Trays reach the seeder up to 30 mm off line, and something must lead them in between the side rails. One part at the upstream end of each rail, the same for left and right: 40 a year.

The datum is the rail's end, at the face that trays touch, about 154 mm from the belt's middle. The belt's edge is at 185 mm, and a tray's side, when centred, at 151 mm. The rail is 25 mm high and has a rebate there, 70 mm long and 4.5 mm deep, with M5 threads 25 and 55 mm from the end. Upstream, 250 mm are free. A jammed row of trays presses with up to 60 N. Trays are thin plastic and must not catch on anything. It gets wet and dirty.

A tray 30 mm off line has its side at 181 mm, so the mouth must open beyond that. A strip bent outward by 10° and 230 mm long gains 230 × sin 10° = 40 mm. It ends at about 193 mm, outside the belt's edge, and the shallow angle nudges the tray over.

The strip is 5 mm thick and 25 mm high, as the rail is. Its 69 mm lap lies in the rebate and stands 0.5 mm proud, so trays pass on to the rail without meeting an edge. Two countersunk M5 screws hold it flush.

I chose 5052-H32 because it folds cold without cracking and stays bare in the wet. The bend has an 8 mm inside radius and starts 2 mm clear of the rail's end. With 60 N at the tip the strip sees 60 × 230 / (25 × 5² / 6) = 132 MPa at the rail's end, about two thirds of its yield. It springs by some 13 mm and comes back.

The part in CadQuery (millimetres):

```python
"""Rail flare. The face that the trays meet is x = 0, and y = 0 lies at the rail's end."""

import math
import cadquery as cq

CLEAR = {3: 3.4, 4: 4.5, 5: 5.5, 6: 6.6, 8: 9, 10: 11}
RAIL = 25
FLARE_T, FLARE_L, FLARE_ANGLE, FLARE_R, FLARE_KNEE = 5, 230, 10, 8, 3  # gathers a tray from beyond the belt's edge
FLARE_LAP = 69
FLARE_SCREWS = (25, 55)
SUNK_M5_D = 11.2


def polar(r, degrees, x=0, y=0):
    return x + r * math.cos(math.radians(degrees)), y + r * math.sin(math.radians(degrees))


knee = (FLARE_T / 2, -FLARE_KNEE)
setback = (FLARE_R + FLARE_T / 2) * math.tan(math.radians(FLARE_ANGLE / 2))  # from the knee to the bend's ends
path = (
    cq.Workplane("XY")
    .moveTo(FLARE_T / 2, FLARE_LAP)
    .lineTo(FLARE_T / 2, -FLARE_KNEE + setback)
    .tangentArcPoint(polar(setback, FLARE_ANGLE - 90, *knee), relative=False)
    .lineTo(*polar(FLARE_L, FLARE_ANGLE - 90, *knee))
)

result = (
    cq.Workplane("XZ", origin=(FLARE_T / 2, FLARE_LAP, 0))
    .rect(FLARE_T, RAIL)
    .sweep(path)
    .copyWorkplane(cq.Workplane("ZY"))
    .pushPoints([(0, y) for y in FLARE_SCREWS])
    .cskHole(CLEAR[5], SUNK_M5_D, 90)
)
```
